- Closes one end of a V-shaped charcoal firebox and ties its two sides together. It swings inward to lie flat against one side when the grill folds.
- Datum: the V's root axis; x inward from the grill's end, z up, s up either slope. The slopes lean 35° outward; their inner faces lie 8.7 mm outside planes through the axis.
- Hinge: 3 mm pin along one slope, x = 7.3, 3.2 mm off that side. Lugs 14 mm wide at s = 45 and 211, reaching to x = 29.
- Other side: 1.5 mm thick prongs at s = 54 and 220, bearing at 6 mm off that side, with shoulders at x = 8.95; their tips, at x = 21, reach 15 mm off it. Rivet heads at s = 45 and 211, and a lower one, 1.8 mm off that side, at s = 193. A rail runs up this side outside the wall's edge, its inner face at x = 3.7.
- Pull at the upper prong: 65 N. Only that one should pull.
- An air shutter turns on a rivet with a 3 mm tail at z = 84, on the middle line; its blades cover radii up to 26 mm.
- A lifting handle is attached at z = 175: 37 N upward, 46 mm outside the grill.
- Side rims at z = 192. Fire inside, rain outside.
- Yearly need: 40,000.

As a tie the wall needs little section, so it is 0.76 mm 430 stainless, formed in a panel die.

Its hinged edge is curled into a 151 mm knuckle of 3.3 mm bore, which fits between the lugs with 0.3 mm at each end. Notches in this edge let the sheet fold flat over the lugs.

The free edge has two closed slots. The upper one starts 6 mm off the side wall, where the prong bears. The lower one starts at 4 mm, so it has 2 mm of play and only guides. Shallow notches clear the rivet heads at s = 45 and 211. The edge is 2.5 mm off the side wall, so it passes the 1.8 mm head at s = 193 without one. The strip outside the upper slot is 3.5 mm wide and spans 3.5 mm, so 65 N bends it very little.

Between the slots a flange stands 4.5 mm outward and stiffens the free edge. It is only 1 mm off the side wall, so it ends at s = 186, below that head. The top is folded outward into a rim level with the side rims, which stiffens the sheet above the handle. The local stress there is to be tested.

Two ports of about 125 mm² each, between radii of 11 and 24 mm, lie under the shutter's sweep.

CAD program (CadQuery, mm):

```python
"""End wall. Hinged along its +y slope; slots in its -y slope take the keepers' hooks."""

from math import cos, radians, sin
import cadquery as cq

HEIGHT = 360
PIVOT_HEIGHT = 168
LEAN = 35  # of each half from the vertical
THIN, THICK = 0.76, 1.52  # sheet gauges, each bent to an inside radius of its thickness
SIN, COS = sin(radians(LEAN)), cos(radians(LEAN))
TOP = HEIGHT - PIVOT_HEIGHT
RAIL = 22
WALL_OUT = RAIL / 2 - THICK
WALL_IN = WALL_OUT - THIN
RIM_OVERHANG = 3
RIVET_STATIONS = (45, 211)
PIN_BORE = 3.3
CURL = 290
PIN_END = 4
LUG_WIDTH, LUG_INSET, LUG_PLAY = 14, 29, 0.3
LUG_SPAN, PIN_STATION = RIVET_STATIONS[1] - RIVET_STATIONS[0], sum(RIVET_STATIONS) / 2
PIN_LENGTH = LUG_SPAN + LUG_WIDTH + 2 * PIN_END
HINGE_INSET, HINGE_OFFSET, HINGE_NOTCH = 7.3, WALL_IN - THICK - PIN_BORE / 2, 4.5
FLAP_INSET, FLAP_RIM = HINGE_INSET + PIN_BORE / 2, 139  # the end wall's outer face; half the length of its rim
FLAP_GAPS, FLAP_FOOT = (1.7, 2.5), -9.5  # from its hinged and its free edge to the long walls
STIFFENER, STIFFENER_FROM, STIFFENER_TO = 3, 62, 186  # a flange on the free edge, behind the rail
HOOK_THROAT = 6
HOOK_SLOTS = ((6.5, 4, 16.5), (3.5, HOOK_THROAT, 16.5))  # width, from and to these heights; the upper slot pulls, the lower one guides
RIVET_NOTCH = (8, 4.5)  # in the free edge, over each keeper's rivets
STUD_Z = 84
STUD_TAIL_HOLE = 3.1
PORT_ANGLES, PORT_SPAN, PORT_FROM, PORT_TO = (158, 234), 32, 11, 24  # air ports in the end wall, in degrees from upright


def slope_y(offset, z):
    """Half the width of the V at height z, between faces with this offset."""
    return (offset + z * SIN) / COS


def polar(radius, angle):
    """The point at this radius and angle in degrees."""
    return radius * cos(radians(angle)), radius * sin(radians(angle))


def curled(plane, radius, angle, leg, thickness):
    """Section of one bend about the plane's origin. It starts on +y, turns toward -x, and has a flat leg along +x."""
    outer = radius + thickness
    return (
        cq.Workplane(plane)
        .moveTo(leg, radius)
        .lineTo(0, radius)
        .threePointArc(polar(radius, 90 + angle / 2), polar(radius, 90 + angle))
        .lineTo(*polar(outer, 90 + angle))
        .threePointArc(polar(outer, 90 + angle / 2), (0, outer))
        .lineTo(leg, outer)
        .close()
    )


def opening(y, z, width, height, radius, lean):
    """Cutter for a rounded rectangle in the end wall, leaning about the foot of the V."""
    return (
        cq.Workplane("YZ", origin=(FLAP_INSET, y, z))
        .rect(width, height)
        .extrude(THIN)
        .edges("|X")
        .fillet(radius)
        .rotate((0, 0, 0), (1, 0, 0), lean)
    )


def port(plane, angle):
    """Cutter for an air port, centred on this angle."""
    start, end = angle - PORT_SPAN / 2, angle + PORT_SPAN / 2
    return (
        cq.Workplane(plane)
        .moveTo(*polar(PORT_FROM, start))
        .lineTo(*polar(PORT_TO, start))
        .threePointArc(polar(PORT_TO, angle), polar(PORT_TO, end))
        .lineTo(*polar(PORT_FROM, end))
        .threePointArc(polar(PORT_FROM, angle), polar(PORT_FROM, start))
        .close()
        .extrude(-THIN)
        .edges("|X")
        .fillet(1)
    )


def facing_out(inset):
    """The plane of the shutter's rivet: x upright, z out of the grill's end."""
    return cq.Plane(origin=(inset, 0, STUD_Z), xDir=(0, 0, 1), normal=(-1, 0, 0))


heights = (FLAP_FOOT, TOP - 2 * THIN)
hinged, free = [[(way * slope_y(WALL_IN - gap, z), z) for z in heights] for way, gap in zip((1, -1), FLAP_GAPS)]
part = (
    cq.Workplane("YZ", origin=(FLAP_INSET, 0, 0))
    .polyline(hinged + free[::-1])
    .close()
    .extrude(THIN)
    .edges("|X")
    .filter(lambda e: e.Center().y < 0)
    .fillet(1)
)
part = part.cut(opening(HINGE_OFFSET, PIN_STATION, 2 * HINGE_NOTCH, PIN_LENGTH + 2, 1, -LEAN))
for station, (width, low, high) in zip(RIVET_STATIONS, HOOK_SLOTS):
    # folds flat over the lug
    part = part.cut(
        opening(HINGE_OFFSET, station, 2 * (LUG_INSET - HINGE_INSET + 1), LUG_WIDTH + 2 * LUG_PLAY, 1, -LEAN)
    )
    part = part.cut(opening(-WALL_IN, station, 2 * RIVET_NOTCH[1], RIVET_NOTCH[0], 1.5, LEAN))
    part = part.cut(
        opening(-WALL_IN + (low + high) / 2, station + LUG_WIDTH / 2 + 1.5 * THICK, high - low, width, 0.4, LEAN)
    )

rim_plane = cq.Plane(origin=(FLAP_INSET - THIN, 0, heights[1]), xDir=(-1, 0, 0), normal=(0, 1, 0))
rim = (
    curled(rim_plane, THIN, 90, FLAP_INSET - THIN + RIM_OVERHANG, THIN)
    .extrude(FLAP_RIM, both=True)
    .edges("|Z")
    .edges("<X")
    .fillet(2)
)

knuckle_plane = cq.Plane(origin=(HINGE_INSET, HINGE_OFFSET, PIN_STATION), xDir=(0, -1, 0), normal=(0, 0, 1))
knuckle = (
    curled(knuckle_plane, PIN_BORE / 2, CURL, HINGE_NOTCH, THIN)
    .extrude((LUG_SPAN - LUG_WIDTH) / 2 - LUG_PLAY, both=True)
    .rotate((0, 0, 0), (1, 0, 0), -LEAN)
)

stiffener_plane = cq.Plane(
    origin=(FLAP_INSET - THIN, FLAP_GAPS[1] - WALL_IN, STIFFENER_FROM), xDir=(-1, 0, 0), normal=(0, 0, 1)
)
stiffener = (
    curled(stiffener_plane, THIN, 90, STIFFENER + THIN, THIN)
    .extrude(STIFFENER_TO - STIFFENER_FROM)
    .rotate((0, 0, 0), (1, 0, 0), LEAN)
)

part = part.union(rim).union(knuckle).union(stiffener)

for angle in PORT_ANGLES:
    part = part.cut(port(facing_out(FLAP_INSET), angle))
part = part.cut(cq.Workplane(facing_out(FLAP_INSET)).circle(STUD_TAIL_HOLE / 2).extrude(-THIN))

result = part
```
